Clerks change the stamp's ink pad by hand, so it needs a drawer; 12,000 a year. Datum: top edges of the four ledges that carry it, centre of the stamp, front is −y.

- Side plates are 72 mm apart; the ledges reach in to x ±34.4 at y ±8. The roof is at z 5.4; its bends have an inner radius of 1.2 mm.
- A front flange, inner face at y −19.5, hangs down to z −1.6.
- It enters from the rear, where there is free space. A 3.4 mm hole in the 1.5 mm roof, at x 0, y 22.5, is there to catch it.
- The pad, 68.6 × 35.6 × 3.5 mm, faces down with its surface at z 0.6. Rubber presses on it with up to 9 N.
- In front, stay above z −6; the printing plate turns below. To change the pad, the clerk locks the stamp 20 mm down; the plate then stands on edge below z −14, out of the drawer's way.

A light push from the front should free it. The ink is water-based.

Grip, catch and well in one piece point to injection moulding. Black ABS resists the ink and hides its stains.

The tray is 71.4 × 38.7 × 5.1 mm and leaves 0.3 mm of height play. Walls and floor are 1.2 mm, with 1° of draft; the pad sits 0.4 mm inside the rim.

A tongue, 4 × 2 mm and 18 mm long from root to point, lies in a window at the rear. Its 45° point clicks into the hole and is cammed out by a push on the front grip, which passes under the flange. Bending it 1.3 mm strains the root by 3 × 2 × 1.3/(2 × 18²) = 1.2 %, acceptable for occasional use. The window's frame keeps fingers off it.

A 35 mm wide rear tab with a lip draws the tray out. Ramps under the leading corners lift it onto the ledges when it goes back.

CAD program (CadQuery, mm):

```python
"""Pad tray. Open downward, rim on z = 0, which is z 0.2 from the brief's datum. A push on the front grip unclicks it, and it is drawn out by the rear tab."""

from math import radians, tan
import cadquery as cq

FRAME_R = 1.2
CORNER_R = 1
CATCH_Y = 22.5
CATCH_D = 3.4
TRAY_W, TRAY_D, TRAY_H, TRAY_R, TRAY_WALL, TRAY_FLOOR, DRAFT = 71.4, 38.7, 5.1, 2.5, 1.2, 1.2, 1
TRAY_ABOVE = 0.1
LEAD_X, LEAD_L, LEAD_H = 34, 5, 1.8  # ramps under the leading corners
GRIP_W, GRIP_Y, GRIP_DROP, GRIP_T, GRIP_LEAN = 17, 24.5, 2, 2.6, 3
GRIP_KNEE = (-TRAY_D / 2 - GRIP_DROP * tan(radians(GRIP_LEAN)), -GRIP_DROP)
PULL_W, PULL_Y, PULL_T, PULL_LIP = 40, 34, 1.6, 0.8  # rear tab that the tray is drawn out by
TONGUE_W, TONGUE_L, TONGUE_T, TONGUE_GAP, TONGUE_R, BUMP_H = 4, 18, 2, 1.2, 0.5, 1.4


def rounded(*corners):
    """A polygon; a corner (x, y, r) is rounded to r."""
    points = [c[:2] for c in corners]
    shape = cq.Sketch().polygon(points + points[:1])
    for x, y, r in (c for c in corners if len(c) == 3):
        shape = shape.reset().vertices(cq.selectors.NearestToPointSelector((x, y, 0))).fillet(r)
    return shape.reset()


def rounded_rect(width, height, r):
    return cq.Sketch().rect(width, height).vertices().fillet(r).reset()


def mirrored(corners):
    """The same corners on the other side of x = 0, in the order that closes the outline."""
    return [(-x, *rest) for x, *rest in reversed(corners)]


def tray_room():
    return (
        cq.Workplane("XY")
        .placeSketch(rounded_rect(TRAY_W - 2 * TRAY_WALL, TRAY_D - 2 * TRAY_WALL, TRAY_R - TRAY_WALL))
        .extrude(TRAY_H - TRAY_FLOOR, taper=DRAFT)
        .faces(">Z").edges().fillet(0.4)
    )


def tongue_window():
    return (
        cq.Workplane("XY", origin=(0, CATCH_Y, 0))
        .placeSketch(rounded_rect(2 * TONGUE_L, TONGUE_W + 2 * TONGUE_GAP, TONGUE_R))
        .extrude(TRAY_H, taper=DRAFT)
    )


def tray_ramps():
    """What is taken from under the two leading corners, so that they ride up onto the ledges."""
    front = -TRAY_D / 2
    half = TRAY_W / 2 + LEAD_L
    between = (
        cq.Workplane("XZ")
        .polyline([
            (-LEAD_X + 2 * LEAD_H, 0), (LEAD_X - 2 * LEAD_H, 0),
            (LEAD_X, 2 * LEAD_H), (-LEAD_X, 2 * LEAD_H),
        ])
        .close()
        .extrude(TRAY_D)
    )
    return (
        cq.Workplane("YZ", origin=(-half, 0, 0))
        .polyline([(front + LEAD_L, 0), (front, LEAD_H), (front - LEAD_L, 0)])
        .close()
        .extrude(2 * half)
        .cut(between)
    )


low, back, guard = -GRIP_DROP - GRIP_T, TRAY_WALL - TRAY_D / 2, CATCH_Y + TONGUE_W / 2 + TONGUE_GAP + TRAY_WALL
draft = -low * tan(radians(DRAFT))
side = [(TRAY_W / 2, -TRAY_D / 2, TRAY_R), (TRAY_W / 2, TRAY_D / 2, TRAY_R), (PULL_W / 2, TRAY_D / 2, CORNER_R), (PULL_W / 2, guard, TRAY_R)]
tray = (
    cq.Workplane("XY")
    .placeSketch(rounded(*side, *mirrored(side)))
    .extrude(TRAY_H, taper=DRAFT)
    .faces(">Z").edges().fillet(FRAME_R - TRAY_ABOVE)
    .cut(tray_room())
    .cut(tongue_window())
    .cut(tray_ramps())
)

grip_front = (
    cq.Workplane("XZ")
    .placeSketch(rounded((GRIP_W / 2, 0), (-GRIP_W / 2, 0), (draft - GRIP_W / 2, low, CORNER_R), (GRIP_W / 2 - draft, low, CORNER_R)))
    .extrude(GRIP_Y)
)
grip = (
    cq.Workplane("YZ", origin=(-GRIP_W / 2, 0, 0))
    .polyline([(-TRAY_D / 2, 0), GRIP_KNEE, (-GRIP_Y, -GRIP_DROP), (draft - GRIP_Y, low), (back - draft, low), (back, 0)])
    .close()
    .extrude(GRIP_W)
    .intersect(grip_front)
)
tray = tray.union(grip)

# Rear tab with a lip for the finger
root, lip = guard - TRAY_WALL / 2, PULL_T + PULL_LIP
pull_outline = (
    cq.Workplane("XY")
    .placeSketch(rounded_rect(PULL_W - 2 * TRAY_R, 2 * PULL_Y, TRAY_R))
    .extrude(TRAY_H, taper=DRAFT)
)
pull = (
    cq.Workplane("YZ", origin=(-PULL_W / 2, 0, 0))
    .placeSketch(rounded((root, 0), (PULL_Y, 0), (PULL_Y, lip, PULL_LIP), (PULL_Y - PULL_T, lip, PULL_LIP),
                         (PULL_Y - lip, PULL_T, PULL_LIP), (root + PULL_T, PULL_T, CORNER_R), (root, 2 * PULL_T)))
    .extrude(PULL_W)
    .intersect(pull_outline)
)
tray = tray.union(pull)

# Spring tongue, sunk in its window so that only the point that clicks into the frame's catch stands out
near, far = CATCH_Y - TONGUE_W / 2, CATCH_Y + TONGUE_W / 2
tongue = (
    cq.Workplane("XY", origin=(0, 0, TRAY_H))
    .placeSketch(rounded((-TONGUE_W / 2, near, CORNER_R), (TONGUE_L, near), (TONGUE_L, far), (-TONGUE_W / 2, far, CORNER_R)))
    .extrude(-TONGUE_T)
)
# The tongue's root, below and on both sides
tongue_root = cq.selectors.BoxSelector(
    (TONGUE_L - 0.5, near - 0.1, TRAY_H - TONGUE_T - 0.1),
    (TONGUE_L + 0.5, far + 0.1, TRAY_H - TONGUE_R),
)
tray = tray.union(tongue).edges(tongue_root).fillet(TONGUE_R)
bump = cq.Solid.makeCone(CATCH_D / 2, CATCH_D / 2 - BUMP_H, BUMP_H, pnt=cq.Vector(0, CATCH_Y, TRAY_H))
tray = tray.union(cq.Workplane(obj=bump))

result = tray
```
